Please design the piece that joins the motor to the pump body and holds the shaft's lower bearing.

Zero is the pump body's top face. It has a 100 mm recess, 4 mm deep, and four 6.6 mm holes on a 122 mm circle, with M6 screws that reach 12 mm up past the face. The motor housing's lower face is at 114 mm: a 172 mm bore, and four M6 threads on a 202 mm circle, turned 45 degrees from the lower holes. The housing centres the stator, in which the rotor runs with an air gap of only 0.5 mm.

The bearing is an angular contact type, 30 × 72 × 19 mm, with its lower face at 16 mm. It passes on 1,700 N downward. A 28 × 47 × 7 mm lip seal goes below it. The motor's torque is 10.1 N m. Coolant splashes up from below and people hose the outside, so IP55 applies. Quantity: 3,000 a year.

Thrust and alignment decide this part. The bearing stands on a ledge between 31 and 36 mm radius, so the 1,700 N goes straight into iron at 1,700 / (π × (36² − 31²)) = 1.6 MPa. A circlip groove above the bearing only has to stop it from lifting.

The bearing seat, the seal seat and the 171.96 mm register for the housing all open upward. They can be turned in one chucking, which keeps the rotor central in its 0.5 mm air gap. The seal is pressed down against a ledge of its own before the bearing goes in.

I make it a sand casting in grey iron. The bell widens toward the top inside and out, so the pattern draws. Its wall is about 8 mm.

The floor is 8 mm thick, too thin for the 14 mm threads of the lower screws. Four bosses rise to 23 mm over them, so the blind holes stay closed and no coolant gets into the motor that way. A 99.96 mm spigot enters the pump body, and four 16 mm lugs take the housing's screws.

CAD program (CadQuery, mm):

```python
"""Motor flange."""

import math
import cadquery as cq

PLAY = 0.04  # off the diameter of a spigot or sliding seat
TOP_R = 70
TOP_SCREW_R = 61
TOP_SEAT_R = 50
BELL_H, BELL_R, BELL_FOOT_R, BELL_RIB_R, BELL_LUG_T = 114, 90, 79.5, 95, 16
LUG_R = 101
LUG_W = 16
REGISTER_R, REGISTER_H = 86, 5
LOWER_BEARING, LOWER_BEARING_Z, BELL_HUB_H = (30, 72, 19), 16, 44  # 7306 B, its back down to take the thrust
LOWER_SEAL, LOWER_SEAL_Z, SEAL_LEDGE = (28, 47, 7), 2, 3.5  # DIN 3760


def polar(r, angle):
    return r * math.cos(math.radians(angle)), r * math.sin(math.radians(angle))


def ring_of(r, count, start=0):
    return [polar(r, start + 360 * i / count) for i in range(count)]


def outline(points):
    """A face through corners (u, v), or (u, v, radius) where the corner is rounded."""
    corners = [p[:2] for p in points]
    face = cq.Sketch().polygon(corners + corners[:1])
    for u, v, *radius in points:
        if radius:
            face = face.reset().vertices(cq.selectors.NearestToPointSelector((u, v, 0))).fillet(radius[0])
    return face.reset()


def revolved(points):
    """A ring or disc about z, from its section (r, z)."""
    return cq.Workplane("XZ").placeSketch(outline(points)).revolve(360, (0, 0, 0), (0, 1, 0))


def tapped(d, depth, pitch):
    """A blind tapped hole, down from z = 0: the thread at its major diameter, then the rest of the drilled hole."""
    r, floor = (d - pitch) / 2, -depth - 3 * pitch
    return revolved([(0, 0), (d / 2, 0), (d / 2, -depth), (r, -depth), (r, floor), (0, floor - 0.6 * r)])


TOP_HOLES = ring_of(TOP_SCREW_R, 4, 45)


def seal_seat(r, mouth, floor, end):
    """From the bearing's side: a lead-in, the seat, and the ledge that the seal is pressed against."""
    return [(r + 0.4, mouth), (r, mouth + math.copysign(1.1, floor - mouth)), (r, floor), (r - SEAL_LEDGE, floor), (r - SEAL_LEDGE, end)]


LUG_HOLES = ring_of(LUG_R, 4)
BELL_SKIN = [(TOP_R, 4), (BELL_FOOT_R - 3, 4), (BELL_FOOT_R - 0.4, 6), (BELL_FOOT_R, 21, 10), (BELL_R - 1.6, 33, 16), (BELL_R, BELL_H)]
BELL_ROOM = [(REGISTER_R - 4, BELL_H + REGISTER_H), (REGISTER_R - 6.5, 37, 12), (72, 25, 8), (71, 8, 5), (44.5, 8, 4), (43, BELL_HUB_H)]
BELL_BORE = [(LOWER_BEARING[1] / 2 + 0.5, BELL_HUB_H), (LOWER_BEARING[1] / 2, BELL_HUB_H - 1.5), (LOWER_BEARING[1] / 2, LOWER_BEARING_Z), (31, LOWER_BEARING_Z),
             (31, LOWER_BEARING_Z - 2), *seal_seat(LOWER_SEAL[1] / 2, LOWER_BEARING_Z - 2, LOWER_SEAL_Z, -3)]
BELL_GROOVE = (75, LOWER_BEARING_Z + LOWER_BEARING[2], 2.65)  # DIN 472: diameter, from, width
REGISTER = REGISTER_R - PLAY / 2


def bell_bosses():
    lug = cq.Sketch().rect(10 + LUG_W, LUG_W).vertices().fillet(7.5).reset()
    bosses = (
        cq.Workplane("XY")
        .polarArray(LUG_R - 5, 0, 360, 4)
        .placeSketch(lug)
        .extrude(BELL_LUG_T, taper=1.5)
        .rotate((0, 0, 0), (1, 0, 0), 180)
        .translate((0, 0, BELL_H))
    )
    rib = revolved([(0, 32), (5.4, 32, 5), (7, BELL_H - 2), (0, BELL_H - 2)])
    for x, y in ring_of(BELL_RIB_R - 6.5, 4):
        bosses = bosses.union(rib.translate((x, y, 0)))
    bosses = bosses.cut(cq.Workplane("XY").circle(REGISTER_R - 3).extrude(BELL_H))
    pads = (  # over the tapped holes
        cq.Workplane("XY", origin=(0, 0, 6))
        .polarArray(TOP_SCREW_R + 6, 45, 360, 4)
        .slot2D(12 + 16, 16)
        .extrude(17, taper=3)
        .intersect(cq.Workplane("XY").circle(76).extrude(BELL_H))
    )
    return bosses.union(pads)


spigot, top = TOP_SEAT_R - PLAY / 2, BELL_H + REGISTER_H
bell = (
    revolved([(spigot - 0.5, -3), (spigot, -2.5), (spigot, 0), (TOP_R, 0), *BELL_SKIN, (REGISTER, BELL_H), (REGISTER, top - 0.5), (REGISTER - 0.5, top), *BELL_ROOM, *BELL_BORE])
    .union(bell_bosses())
    .cut(cq.Workplane("XY", origin=(0, 0, BELL_GROOVE[1])).circle(BELL_GROOVE[0] / 2).extrude(BELL_GROOVE[2]))
    .cut(cq.Workplane("XY", origin=(0, 0, BELL_H)).pushPoints(LUG_HOLES).circle(3.3).extrude(-BELL_LUG_T))
)
top_hole = tapped(6, 14, 1).rotate((0, 0, 0), (1, 0, 0), 180)
for x, y in TOP_HOLES:
    bell = bell.cut(top_hole.translate((x, y, 0)))

result = bell
```
